Design the cover for the terminal box on top of a 4 kW pump motor. It keeps fingers, dust and splashing water (IP54) away from 380 V terminals.

Heights are from the box's rim, positions from its centre.

- The rim is 87 mm square with 3 mm corner radii. A gasket of the same outline lies on it, 1.2 mm thick when squeezed.
- Four posts at ±34 mm both ways, level with the rim, are tapped M4, 9.5 mm deep.
- Terminal studs reach 20 mm high. Leave at least 6 mm above them for cable cores.
- Beside one wall, the top of a terminal strip reaches 39.8 mm out and 1 mm high.
- The top carries a rating label, 72 mm square, cut away round the screws.
- Opening must need a tool. The cover must need no earth lead and must not feed a fire.
- Sites reach 40 °C.
- Yearly need: 5,000.

A plastic cover needs no earth lead, and flame-retardant PC-ABS is tough as well. At 5,000 a year it is injection moulded, with drafted walls and no undercuts, so the mould needs no slides.

- **Height.** The lid is 28 mm high. Its ceiling lies 26.6 mm above the box's rim, 6.6 mm over the terminal studs.
- **Screw wells.** The screws sit in deep corner wells on 3 mm floors. An M4 × 12 then reaches 12 − 3 − 1.2 = 7.8 mm into its post, and its pull goes straight down to the gasket. The wells are centred 1 mm further out than the screws, which thins the wall outside them.
- **Sides.** The foot is 2.7 mm wide and clears the terminal strip by 1 mm sideways. The inside leans 4° and the outside 1.5°, so a plain wall would thicken to 3.8 mm at the roof. A recessed panel on each side follows the inside and keeps the wall at 2.1 mm, close to the 2.2 mm roof. Low ribs run up the panels.
- **Label.** It lies in a 0.4 mm recess, which shields its edges.

The part in build123d (millimetres):

```python
"""Lid. Z is up from its foot, which lies on the gasket, 1.2 mm above the box's rim."""

from build123d import *

ROOT_R = 1.2  # inside corners
BOX_W = 87
LID_H, LID_WALL, LID_WELLS, LID_FLOOR, PANEL_W, LID_RIBS, LID_RIB_PITCH = 28, 2.2, 70, 3, 52, 9, 4.5
LID_SCREWS = 68  # off the wells' middles, so that the steel of the die that casts the box passes behind its posts
UP = (Align.CENTER, Align.CENTER, Align.MIN)
CUT = Mode.SUBTRACT
LID_HOLES = [(x * LID_SCREWS / 2, y * LID_SCREWS / 2) for x, y in ((-1, -1), (1, -1), (1, 1), (-1, 1))]


def lid_room():
    with BuildPart() as room:
        with BuildSketch():
            Rectangle(BOX_W - 2 * LID_WALL - 1, BOX_W - 2 * LID_WALL - 1)
        extrude(amount=LID_H - LID_WALL - 0.4, taper=4)
        with BuildSketch():
            with GridLocations(LID_WELLS + 6, LID_WELLS + 6, 2, 2):
                RectangleRounded(20, 20, 7)
        extrude(amount=LID_H, taper=-1, mode=CUT)
        fillet(room.edges().filter_by(lambda e: e.center().Z > 1), ROOT_R)
    return room.part


half = BOX_W / 2
with BuildPart() as recess:
    with BuildSketch(Plane.XY.offset(6)):
        with Locations((half + 4, 0)):
            Rectangle(10, PANEL_W)
    extrude(amount=LID_H, taper=-4)
    for k in range(LID_RIBS):
        y = (k - LID_RIBS // 2) * LID_RIB_PITCH
        loft([Plane((half - 1.4, y, 6)) * Face.make_rect(2, 1.6), Plane((half - 2.4, y, 20)) * Face.make_rect(2, 1)], mode=CUT)
with BuildPart() as lid:
    with BuildSketch():
        RectangleRounded(BOX_W, BOX_W, 3)
    extrude(amount=LID_H, taper=1.5)
    fillet(lid.edges().group_by(Axis.Z)[-1], 0.8)
    with PolarLocations(0, 4):
        add(recess.part, mode=CUT)
    add(lid_room(), mode=CUT)
    with BuildSketch(Plane.XY.offset(LID_H)):  # seat of the rating label
        Rectangle(72, 72)
        with Locations(LID_HOLES):
            Circle(8, mode=CUT)
    extrude(amount=-0.4, mode=CUT)
    with Locations((0, 0, LID_FLOOR)), GridLocations(LID_WELLS, LID_WELLS, 2, 2):
        Cone(5.1, 5.4, LID_H - LID_FLOOR, align=UP, mode=CUT)
    with Locations(LID_HOLES):
        Hole(2.25)

result = lid.part
```
